The front of a robot's body, 320 mm wide, needs a cover that one person takes off to reach the batteries. Heights are from the ground and x from the centreline: the frame's upright front has M5 threads at (±146, 208.5), (±146, 410) and (±60, 497), and above 560 mm the body slopes back at 45° to a deck at 650 mm, whose front lip laps over the cover. Two plates, 305 mm apart inside, hang just behind the front down to 125 mm; the slope carries two lamps for 22.5 mm holes and a snap-in gauge for a 12 x 52 mm opening, and the cover meets rain and knocks outdoors. Ten are needed a year.

Upright face and slope are one sheet, so there is no seam at the brow for rain to enter. It is 1.5 mm 5052, laser-cut and folded, and needs no paint outdoors.

The face runs from 135 to 560 mm. Its lower edge hangs 73 mm below the lowest screws and would flap, so an 18 mm lip is folded back along it. The lip is 302 mm wide and passes between the hanging plates with 1.5 mm to spare on each side.

The slope ends 3 mm below deck level, so the panel slides home up and back under the deck's lip. Water from the deck runs onto the slope, not behind it. Six 6 mm holes give the M5 screws play to meet a welded frame. The lamp holes and the gauge's opening lie on the slope, where a standing operator sees them.

CAD program (CadQuery, mm):

```python
"""Front panel: a return lip, the upright face and the slope with its openings for lamps and gauge.
x from the centreline, y rearward from the wheel axle, z up from the ground."""

import math
import cadquery as cq

BODY_HALF, FRONT_Y, SKIRT_Z, BROW_Z, DECK_Z = 160, -90, 135, 560, 650
SKIN = 1.5
SLOPE_RUN = DECK_Z - BROW_Z
SKIRT_LIP, SKIRT_LIP_HALF = 18, 151
SLOPE_SHORT = 3
PILOT_X, AMBER_UP, BLUE_UP = 111, 52, 95  # on the slope, measured up from the brow
GAUGE_X, GAUGE_UP, GAUGE_W, GAUGE_H = 60, 58, 12, 52
PANEL_HOLE = 22.5  # IEC 60947-5-1 mounting hole, for M22 x 1.5 bodies
M5_CLEAR = 5.5
TUBE = 25
FRAME_HALF = BODY_HALF - SKIN
RAIL_X = FRAME_HALF - TUBE / 2
FRAME_Z = 196  # underside of the lower rails
LOW_Z = FRAME_Z + TUBE / 2
CROSS_SCREW_X = 60
FRONT_SCREW_Z, BROW_TUBE_Z = (LOW_Z, 410), 497
SIDES = (-1, 1)

SLOPE = cq.Plane(origin=(0, FRONT_Y, BROW_Z), xDir=(1, 0, 0), normal=(0, -1, 1))
FRONT_SCREWS = [(s * RAIL_X, z) for s in SIDES for z in FRONT_SCREW_Z] + [(s * CROSS_SCREW_X, BROW_TUBE_Z) for s in SIDES]

short = SLOPE_RUN - SLOPE_SHORT
inner_y = FRONT_Y + SKIN
inner_brow_z = BROW_Z - SKIN * math.tan(math.radians(22.5))
skew = SKIN / math.sqrt(2)
near = cq.selectors.NearestToPointSelector

# the folded sheet, bent to an inside radius of one thickness
part = (
    cq.Workplane("YZ")
    .polyline([
        (FRONT_Y + short, BROW_Z + short),
        (FRONT_Y, BROW_Z),
        (FRONT_Y, SKIRT_Z),
        (FRONT_Y + SKIRT_LIP, SKIRT_Z),
        (FRONT_Y + SKIRT_LIP, SKIRT_Z + SKIN),
        (inner_y, SKIRT_Z + SKIN),
        (inner_y, inner_brow_z),
        (FRONT_Y + short + skew, BROW_Z + short - skew),
    ])
    .close()
    .extrude(BODY_HALF, both=True)
)
part = part.edges(near((0, inner_y, inner_brow_z)) + near((0, inner_y, SKIRT_Z + SKIN))).fillet(SKIN)
part = part.edges(near((0, FRONT_Y, BROW_Z)) + near((0, FRONT_Y, SKIRT_Z))).fillet(2 * SKIN)

# the lip stops short of both sides
part = part.cut(
    cq.Workplane("XY", origin=(0, 0, SKIRT_Z - 1))
    .pushPoints([(s * (SKIRT_LIP_HALF + 20), FRONT_Y) for s in SIDES])
    .rect(40, 60)
    .extrude(5)
)

# frame screws
part = part.cut(
    cq.Workplane("XZ", origin=(0, FRONT_Y, 0))
    .pushPoints(FRONT_SCREWS)
    .circle((M5_CLEAR + 0.5) / 2)
    .extrude(-2 * SKIN)
)

# lamps and gauge
part = part.cut(
    cq.Workplane(SLOPE)
    .pushPoints([(PILOT_X, AMBER_UP), (PILOT_X, BLUE_UP)])
    .circle(PANEL_HOLE / 2)
    .extrude(-2 * SKIN)
)
part = part.cut(
    cq.Workplane(SLOPE)
    .center(GAUGE_X, GAUGE_UP)
    .placeSketch(cq.Sketch().rect(GAUGE_W, GAUGE_H).vertices().fillet(1))
    .extrude(-2 * SKIN)
)

result = part
```
